Box on a drone's roof for its receivers and the arming button. 60 a year. Datum: middle of the box's underside, x to the tail, mm.

- Stands on a pedestal 92 × 54, centred at x -10. Thread-forming 2.9 × 9.5 screws come up through its 2.5 mm deck, on 70 × 34 about the same point.
- Air slots in the pedestal's side and rear walls, just below, need shelter from drips.
- A harness comes up at x -45 through a 12 mm hole.
- Inside: satellite receiver 34 × 34 × 12 with its antenna on top, and control receiver 30 × 14 × 7.
- Facing the tail: an M12 button and two 1/4-36 antenna sockets, which reach 18 and 9 inward from the wall's outer face.
- A separate lid closes the top, with 2.9 × 9.5 screws on 112 × 65.
- Sun and rain; signals must pass.

Metal would blind the satellite antenna, so the box is nylon. Printed from powder, it has its bosses and openings built in and needs no tool.

It measures 123 by 76 by 27 mm with 2 mm walls. That is 11 mm wider than the pedestal on each side and about 25 mm longer at the tail, so the box forms eaves over the air slots.

Four bosses reach 9 mm above the underside for the screws from below. After the 2.5 mm deck 7 mm of screw remains, which the boss takes fully. The lid's screws enter solid corners with pilots 10 mm deep. All pilots are 2.3 mm.

The tail wall carries the button on one side and the two antennas on the other, 18 mm apart, all at 14 mm height. That leaves room for their nuts above the floor and below the lid. The harness hole lies at the far end, clear of the button's barrel.

Silicone keeps the rain out. The lid lies on a flat 2 mm rim, and the holes for the button and the antennas are 0.3 and 0.35 mm wider than their threads. Fitted dry, these joints would let water seep in, and it could leave only by the harness hole, into the drone. So the lid is set on an unbroken 2 mm bead of neutral-cure silicone along the rim, passing inside the four screws, and the button and each antenna socket get one around the hole, under the flange. This kind gives off no acid that would corrode the receivers. Whoever opens the lid has to cut the bead, clean the rim and lay a new one.

CAD program (FreeCAD, mm):

```python
"""Radio housing. z = 0 is its underside. Lid, button and antennas are set in neutral-cure silicone, which is not drawn."""

import FreeCAD as App
import Part
from FreeCAD import Vector

TAPPING_PILOT = 2.3
PEDESTAL_X = 73
PEDESTAL_SCREWS = (70, 34)
DECK_HOLE = (38, 12)
RADIO_BOX = (123, 76, 27)
RADIO_BOX_X = 83
LID_T = 2
LID_SCREWS = (112, 65)
PANEL_Z, BUTTON_Y, ANTENNA_Y = 14, -20, (5, 23)
BUTTON_D, ANTENNA_THREAD = 12, 6.35  # M12 x 0.75; SMA, 1/4-36 UNS
BOX_BOSS = 7


def both_sides(points):
    return [(x, side * y) for x, y in points for side in (1, -1)]


def grid(length, width, x=0):
    return both_sides([(x - length / 2, width / 2), (x + length / 2, width / 2)])


def discs(points, d, height, z=0):
    return [Part.makeCylinder(d / 2, height, Vector(x, y, z)) for x, y in points]


def rounded_box(length, width, height, radius, z=0):
    block = Part.makeBox(length, width, height, Vector(-length / 2, -width / 2, z))
    corners = [e for e in block.Edges if abs(e.CenterOfMass.z - z - height / 2) < 0.01]
    return block.makeFillet(radius, corners)


def panel_hole(y, d):
    return Part.makeCylinder(d / 2, LID_T, Vector(RADIO_BOX[0] / 2 - LID_T, y, PANEL_Z), Vector(1, 0, 0))


box = rounded_box(*RADIO_BOX, 6)
box = box.makeChamfer(1.2, [e for e in box.Edges if abs(e.CenterOfMass.z) < 0.01])

cavity = rounded_box(RADIO_BOX[0] - 2 * LID_T, RADIO_BOX[1] - 2 * LID_T, RADIO_BOX[2], 4, LID_T)
cavity = cavity.cut(discs(grid(*LID_SCREWS), BOX_BOSS + 1, RADIO_BOX[2] + LID_T))
box = box.cut(cavity)

feet = grid(*PEDESTAL_SCREWS, PEDESTAL_X - RADIO_BOX_X)
box = box.fuse(discs(feet, BOX_BOSS, 9)).removeSplitter()

holes = discs(feet, TAPPING_PILOT, 9)
holes += discs(grid(*LID_SCREWS), TAPPING_PILOT, 10, RADIO_BOX[2] - 10)
holes += discs([(DECK_HOLE[0] - RADIO_BOX_X, 0)], DECK_HOLE[1], LID_T)
holes.append(panel_hole(BUTTON_Y, BUTTON_D + 0.3))
holes += [panel_hole(y, ANTENNA_THREAD + 0.35) for y in ANTENNA_Y]

result = box.cut(holes).removeSplitter()
Part.show(result)
```
